On a robot's crank, one weight on each side balances the forearm, and between them they carry the pin of a link. This is the right-hand one.

Datum: the shoulder axis, y forward, z up; x from the crank's mid-plane.
- Crank face at x = 53: M16 threads at (-376, 30), (-484, 30), (-660, 26), (-600, 156); 12 mm dowels at (-398, 48), (-668, 158).
- Link pin: 48 mm, at (-400, 124), from x = 53 to its end at x = 100, kept from turning by a 6 mm key. Peak load here 28 kN.
- The link's eye, 100 mm across, swings at x = 52 and needs 2 mm of air.
- A 40 mm tie rod crosses at (-686, 232).
- The lower arm comes within 38 mm of the pin's axis, on the forward side.
- Spring cans swing outside x = 125.
- Moment about the shoulder: at least 250 N m.
- It is lifted by crane. 1,000 a year.

Weight is the job, so the cheapest dense shape wins: a flame-cut plate of S235. The spring cans leave 72 mm beside the crank, and I use 70. The outline spreads rearward, where each kilogram has the longest lever. It weighs about 50 kg with its centre some 570 mm back, which gives 50 x 9.81 x 0.57 = 280 N m.

Round the link pin the plate narrows to a nose of 34 mm radius, 4 mm clear of the lower arm. That leaves 10 mm of steel round the 48 mm bore. The pin ends at x = 100, so past the relief it bears on 46 mm of the bore and presses on it with 28,000 / (48 x 46) = 12.7 MPa, which is little for S235. The keyway is cut at the rear, away from the thin nose.

A relief 1 mm deep and 100 mm wide gives the link's eye its air. Pin seat and dowel holes are machined in one set-up, so the pin comes out square. The M16 heads are sunk, and an M12 thread on the top edge takes a lifting eye.

The part in build123d (millimetres):

```python
"""Right counterweight. Its x is the brief's y and its y the brief's z; its z runs outward from the crank face at the brief's x = 53."""

import math
from collections import namedtuple
from build123d import *

X, Y, Z = Vector(1, 0, 0), Vector(0, 1, 0), Vector(0, 0, 1)
ORIGIN = Vector(0, 0, 0)
PITCH = {2.5: 0.45, 3: 0.5, 4: 0.7, 5: 0.8, 6: 1, 8: 1.25, 10: 1.5, 12: 1.75, 16: 2, 20: 2.5}  # ISO 261
CLEARANCE = {2.5: 2.9, 3: 3.4, 4: 4.5, 5: 5.5, 6: 6.6, 8: 9, 10: 11, 12: 13.5, 16: 17.5, 20: 22}  # ISO 273
COUNTERBORE = {6: 11, 8: 15, 10: 17, 12: 20, 16: 26, 20: 33}
SUNK_HEAD = 2.24  # ISO 10642: head over thread
Key = namedtuple("Key", "width height length seat hub")  # DIN 6885 A: depth in the shaft and in the hub
KEY_6 = Key(6, 6, 28, 3.5, 2.8)
LEAD = 0.8  # lead-in chamfer of bores
EDGE_BREAK, RAW_BREAK = 0.5, 1  # chamfer of cut edges that a hand meets; wider along a cast or flame-cut outline, which strays
POINT = 118  # drill point
DOWEL_SLIP = 12.1
Holes = namedtuple("Holes", "points out d depth tap pitch tap_depth bore bore_depth sink relief reamed", defaults=(0, 0, 0, 0, 0, 0, 0, False))


def facing(origin, out, across=None):
    """The plane at origin that looks along out."""
    return Plane(origin, x_dir=across if across is not None else Y if abs(out.X) > 0.9 else X, z_dir=out)


def drilled(points, out, d, depth, reamed=False):
    return Holes([Vector(p) for p in points], out, d, depth, reamed=reamed)


def passing(points, out, m, through, sunk=0, countersunk=False):
    """Clearance holes for screws of size m, plain, counterbored or countersunk."""
    return drilled(points, out, CLEARANCE[m], through + 1)._replace(bore=COUNTERBORE[m] if sunk else 0, bore_depth=sunk, sink=SUNK_HEAD * m if countersunk else 0)


def tapped(points, out, m, depth, through=False, pitch=None):
    pitch = pitch or PITCH[m]
    depth += 2.5 * pitch * through
    return Holes([Vector(p) for p in points], out, round(m - pitch + 0.001, 1), depth + 3 * pitch * (not through), m, pitch, depth)


def broken(holes, size=RAW_BREAK):
    """The same holes with a chamfer at their mouths."""
    return holes._replace(sink=(holes.bore or holes.tap or holes.d) + 2 * size)


PIN_Y, PIN_Z = -400, 124  # link pin from the shoulder axis
WEIGHT_BOLTS = [(-376, 30), (-484, 30), (-660, 26), (-600, 156)]
WEIGHT_DOWELS = [(-398, 48), (-668, 158)]
WEIGHT_T, TIE_Y, TIE_Z = 70, -686, 232
WEIGHT_SIDE = [(-360, 4, 12), (PIN_Y, PIN_Z, 34), (-622, 280, 20), (-726, 288, 12), (-726, 42, 12), (-688, 4, 12)]
WEIGHT_LIFT = (-632, 300)  # thread for an eye bolt
PIVOT_D, SLEEVE_D, PIVOT_FLOAT = 40, 48, 1
WEIGHT_BREAK = PIVOT_FLOAT + EDGE_BREAK  # round the inner face, and on past the relief for the link
LINK_EYE = 50


def chamfered(profile):
    """The corners of a half section, with its chamfers."""
    points = []
    for before, here, after in zip(profile[-1:] + profile[:-1], profile, profile[1:] + profile[:1]):
        if len(here) > 2 and here[2]:
            points += [tuple(h + (o - h) * here[2] / math.dist(here[:2], other[:2]) for h, o in zip(here[:2], other)) for other in (before, after)]
        else:
            points.append(tuple(here[:2]))
    return points


def polygon(points):
    return Face(Wire.make_polygon([(*p, 0) for p in points]))


def outline(circles):
    """The face that a taut band round these circles closes."""
    lines = []
    for (u0, v0, r0), (u1, v1, r1) in zip(circles, circles[1:] + circles[:1]):
        a = math.atan2(v1 - v0, u1 - u0) - math.acos((r0 - r1) / math.hypot(u1 - u0, v1 - v0))
        out = Vector(math.cos(a), math.sin(a))
        lines.append((Vector(u0, v0) + out * r0, Vector(u1, v1) + out * r1))
    edges = []
    for (start, end), (onward, _) in zip(lines, lines[1:] + lines[:1]):
        edges.append(Edge.make_line(start, end))
        if (onward - end).length > 1e-6:
            edges.append(Edge.make_tangent_arc(end, end - start, onward))
    return Face(Wire(edges))


def oblong(width, height, radius, u=0, v=0):
    return outline([(u + s * (width / 2 - radius), v + t * (height / 2 - radius), radius) for s, t in ((-1, -1), (1, -1), (1, 1), (-1, 1))])


def turn(profile, plane=Plane.XY, mode=Mode.ADD):
    """Revolves a half section about the plane's normal."""
    revolve(plane.location * (Plane.XZ * polygon(chamfered(profile))), Axis(plane.origin, plane.z_dir), mode=mode)


def along_z(sketch, z0, z1, mode=Mode.ADD, taper=0):
    """Extrudes a plan, drawn in (x, y)."""
    pushed(Plane.XY.offset(z0) * sketch, Z * (z1 - z0), mode, taper)


def pushed(sketch, way, mode=Mode.ADD, taper=0):
    extrude([f if f.normal_at().dot(way) > 0 else -f for f in sketch.faces()], way.length, taper=taper, mode=mode)


def seat(mouth, out, d, depth, lead=LEAD):
    """A bored seat with a flat floor and a lead-in."""
    turn([(0, 0), (d / 2 + lead, 0), *([(d / 2, -lead)] if lead else []), (d / 2, -depth), (0, -depth)], facing(mouth, out), Mode.SUBTRACT)


def flat_faces(shape, point, out):
    """The flat faces at the level of this point that look along out, the largest first."""
    faces = [face for face in shape.faces().filter_by(GeomType.PLANE) if face.normal_at().dot(out) > 0.99999 and abs((face.center() - Vector(point)).dot(out)) < 1e-4]
    return sorted(faces, key=lambda face: -face.area)


def rims(shape, point, out, openings=0):
    """The outline of the flat face at this level, and those of so many of its largest openings."""
    face = flat_faces(shape, point, out)[0]
    return [face.outer_wire(), *sorted(face.inner_wires(), key=lambda wire: -wire.length)[:openings]]


def break_edges(wires, size=RAW_BREAK):
    chamfer([edge for wire in wires for edge in wire.edges()], size)


def point_length(d):
    return d / 2 / math.tan(math.radians(POINT / 2))


def drill(*tables):
    """Cuts the holes of these tables; threads are plain, at their major diameter."""
    holes = []
    for h in tables:
        wide = (h.tap or h.d) / 2
        entry = h.bore / 2 or wide
        mouth = ([(h.sink / 2, 0), (entry, entry - h.sink / 2)] if h.sink else [(entry, 0)]) + [(entry, -h.bore_depth), (wide, -h.bore_depth)] * bool(h.bore)
        if h.relief:
            mouth = [(CLEARANCE[h.tap] / 2, 0), (CLEARANCE[h.tap] / 2, -h.relief), (wide, -h.relief - point_length(CLEARANCE[h.tap] - h.tap))]
        depth = max(h.depth, h.tap_depth)
        thread = [(wide, -h.tap_depth)] + [(h.d / 2, -h.tap_depth)] * (depth > h.tap_depth) if h.tap else []
        section = [(0, 0), *mouth, *thread, (h.d / 2, -depth), (0, -depth - point_length(h.d))]
        hole = Solid.revolve(Plane.XZ * polygon(section), 360, Axis.Z)
        holes += [facing(p, h.out).location * hole for p in h.points]
    if holes:
        add(holes, mode=Mode.SUBTRACT)


def weight_holes(side):
    """Screw, dowel and lifting holes of a counterweight, whose inner face is z = 0."""
    return (broken(passing([(y, z, side * WEIGHT_T) for y, z in WEIGHT_BOLTS], Z * side, 16, WEIGHT_T, sunk=17), EDGE_BREAK),
            drilled([(y, z, 0) for y, z in WEIGHT_DOWELS], -Z * side, DOWEL_SLIP, 20, reamed=True), broken(tapped([(*WEIGHT_LIFT, side * WEIGHT_T / 2)], Y, 12, 22)))


side = 1

with BuildPart() as weight:
    along_z(outline(WEIGHT_SIDE), 0, side * WEIGHT_T)
    break_edges(rims(weight.part, Z * side * WEIGHT_T, Z * side))
    break_edges(rims(weight.part, ORIGIN, -Z * side), WEIGHT_BREAK)
    seat((PIN_Y, PIN_Z, 0), -Z * side, 2 * LINK_EYE, PIVOT_FLOAT, 0)
    seat((PIN_Y, PIN_Z, side * PIVOT_FLOAT), -Z * side, SLEEVE_D, WEIGHT_T)
    seat((PIN_Y, PIN_Z, side * WEIGHT_T), Z * side, SLEEVE_D, WEIGHT_T / 2, EDGE_BREAK)
    if side > 0:  # keyway, away from the nose
        along_z(oblong(2 * KEY_6.hub, KEY_6.width, 0, PIN_Y - SLEEVE_D / 2, PIN_Z), 0, WEIGHT_T, Mode.SUBTRACT)
    seat((TIE_Y, TIE_Z, 0), -Z * side, PIVOT_D + 1, WEIGHT_T)
    drill(*weight_holes(side))

result = weight.part
```
